This is the lower jaw of the fork by which a jib's outer arm grips its elbow. The datum is the elbow's axis, with x along the outer arm, in mm.

A fixed pin, ground to 64.98, passes through from below. Its 72 mm head stands 22.5 under the lower face of the elbow's hub, which is 120 across and must turn freely above the jaw. The rest of the fork is S355 and stands on the jaw's upper face: a cross web 84 wide from x = 135 to 147, and two 12 mm side plates from x = 147 to 260, with outer faces 104 apart.

A full load tilts the outer arm with 4.8 kN m. The two jaws resist it as a couple, 188 apart between their mid-planes. Fitters' hands meet the outer edges. 200 a year.

The couple puts 4.8 / 0.188 = 25.5 kN on the jaw, in its own plane. A flat plate takes that well, so I laser it from S355 and weld it under the web and sides.

It is 20 thick. That leaves 2 mm to the turning hub and 0.5 mm to the pin's head, and the pin presses its hole with 25.5 kN / (65 × 20) = 20 MPa.

The hole is 65.03, only 0.05 over the pin, because play here would let the arm droop. Welding would spoil such a fit, so the hole is bored afterwards, in line with the upper jaw.

The plate is 130 wide, which leaves a 13 mm ledge outside each side plate for the weld. It ends at x = 268, 8 mm past them. Behind the pin it reaches to x = -72, with 32 mm corner radii.

The laser leaves the outer edges sharp, and they could cut a fitter's hand. So I chamfer them by 0.3 mm all round, above and below, before the plate is welded.

The model, in CadQuery:

```python
"""Lower cheek."""

import cadquery as cq

HEAVY_PLATE = 20
EDGE_BREAK = 0.3  # on the outer edges, which hands meet; cut before welding
JOURNAL_D = 65
SLIP_FIT = 0.03
CHEEK_W = 130
CHEEK_REAR = -72
CHEEK_R = 32
CHIN_X = 260


result = (
    cq.Workplane("XY", origin=(CHEEK_REAR, 0, 0))
    .box(CHIN_X + 8 - CHEEK_REAR, CHEEK_W, HEAVY_PLATE, centered=(False, True, False))
    .edges("|Z and <X")
    .fillet(CHEEK_R)
    .edges("|Z and >X")
    .fillet(6)
    .faces("|Z")
    .edges()
    .chamfer(EDGE_BREAK)
    .faces(">Z")
    .workplane(origin=(0, 0, 0))
    .hole(JOURNAL_D + SLIP_FIT)
)
```
